Crossed rollers, 3 mm across and on a 35 mm circle, are fed into a one-piece outer ring through a radial hole of 4.5 mm, and this part closes that hole afterwards. Measured from the bearing's axis, the ring's inner land is at radius 17.8 and the housing bore round the ring at 22.5; a 1.5 mm spring pin, parallel to the axis at radius 21.15, crosses the hole. The rollers pass in grease while the bearing carries up to 2,100 N of equivalent load, and 800 pieces a year are wanted.

The inner end has to continue the V groove without ever becoming a step that the rollers strike. I therefore cut the groove 0.1 mm deeper than the raceway, so rollers cross the plug unloaded and their neighbours carry the load.

It is turned from 100Cr6, grooved along the raceway's arc, cross-drilled, hardened and ground to 4.47 mm for a close fit. The length is 4.4 mm, from radius 17.9 to 22.3, so neither end stands proud of the ring.

The pin passes right through the plug. It stops the plug moving in or out and also from turning, which would set the groove askew. About 0.7 mm of steel remains between groove and pin hole. A 0.2 mm chamfer breaks the outer edge.

The part in FreeCAD (millimetres):

```python
"""Loading plug. Built outward along x from its inner end, which lies 17.9 from the bearing's axis, with z = 0 in the plane of the rollers. Its inner end carries its part of the raceway."""

from math import sqrt
import FreeCAD as App
import Part
from FreeCAD import Vector

EDGE = 0.2
SLIP = 0.03
ROLLER_PCD = 35
ROLLER_D = 3
RACE_DEPTH = ROLLER_D / sqrt(2)
PLUG_D = 4.5
PLUG_FROM = 17.9
PLUG_TO = 22.3
PLUG_PIN_R = 21.15
PLUG_PIN_D = 1.5
PLUG_RELIEF = 0.1  # the rollers pass the plug unloaded


def section(points):
    """Half section of a turned shape, from (diameter, z) corners."""
    # drawn on the -x side, so that the seam of the turned shape misses the plug
    corners = [Vector(-d / 2, 0, z) for d, z in points]
    return Part.Face(Part.makePolygon(corners + corners[:1]))


length = PLUG_TO - PLUG_FROM
plug = Part.makeCylinder((PLUG_D - SLIP) / 2, length, Vector(0, 0, 0), Vector(1, 0, 0))
outer_edge = [e for e in plug.Edges if e.BoundBox.XMin > length - 0.01]
plug = plug.makeChamfer(EDGE, outer_edge)

depth = RACE_DEPTH + PLUG_RELIEF
vee = [(ROLLER_PCD, -depth), (ROLLER_PCD + 2 * depth, 0), (ROLLER_PCD, depth)]
race = section(vee).revolve(Vector(0, 0, 0), Vector(0, 0, 1), 360)
plug = plug.cut(race.translated(Vector(-PLUG_FROM, 0, 0)))

pin_hole = Part.makeCylinder(PLUG_PIN_D / 2, PLUG_D, Vector(PLUG_PIN_R - PLUG_FROM, 0, -PLUG_D / 2))
plug = plug.cut(pin_hole)

result = plug.removeSplitter()
Part.show(result)
```
